A press tending robot must turn 180° either way from straight ahead and then be stopped mechanically, slightly further on, by this part, which hangs from the turning frame and meets a lug on the fixed base. It hangs on a hardened 20 mm dowel, 438 mm above the floor and 329 mm from the swing axis, in a 22 mm deep slot of a steel block; the slot is 58 mm wide 32 mm above the dowel and flares to 105 mm at the block's flat underside, 38 mm below it. At 180° the lug stands centred under the dowel, its top 230 mm above the floor and 28 mm wide, its sides sloping out by 7°, over a deck at 100 mm. The drive can push with 12,000 N m; 150 a year are needed, and after an overload this is the piece to replace.

A rigid pin would touch the lug about 11° early: half its width plus half the lug's, up to 65 mm, at a radius of 329 mm. So the pin swings. At 18° its near edge stands about 20 mm from the centre line at the lug's top, against the lug's 14 mm. The remaining 6 mm puts the stop about one degree past 180°.

It is laser-cut from 20 mm S355 plate, which leaves 1 mm of play on each side in the slot. Only the pivot is reamed, to 20.1 mm. Two shoulders are cut at 18°, so that one lies flat under the block when the pin has swung.

The push is 12,000 / 0.329 = 36 kN, 208 mm below the dowel, and the shoulder answers with about 100 kN at its outer end. The blade is therefore 84 to 92 mm wide over most of its length. It ends 318 mm below the pivot, 20 mm clear of the deck. At what push it yields, and whether it does so before block and lug, is to be tested.

The model, in CadQuery:

```python
"""Stop pin. The origin lies on the pivot's axis, in one face of the plate; x points down, and z through the plate."""

import math
import cadquery as cq


def polar(r, angle):
    return r * math.cos(math.radians(angle)), r * math.sin(math.radians(angle))


def both_sides(half):
    """Corners, and their mirror image across the u axis."""
    return [*half, *((u, -v, *r) for u, v, *r in reversed(half) if v)]


BLOCK_HALF = 38
STOP_PLATE = 20
STOP_SWING = 18
STOP_PIN_HOLE = 20.1

cos, sin = polar(1, STOP_SWING)
shoulder = [((BLOCK_HALF + v * sin) / cos, v, r) for v, r in ((32, 8), (62, 4))]
corners = both_sides([(-30, 30, 26), *shoulder, (85, 42, 30), (255, 46, 60), (318, 34, 8)])

pin = cq.Workplane("XY").polyline([(u, v) for u, v, r in corners]).close().extrude(STOP_PLATE)
for u, v, r in corners:
    pin = pin.edges(cq.selectors.NearestToPointSelector((u, v, STOP_PLATE / 2))).fillet(r)
pin = pin.faces(">Z").workplane(origin=(0, 0, 0)).hole(STOP_PIN_HOLE)

result = pin
```
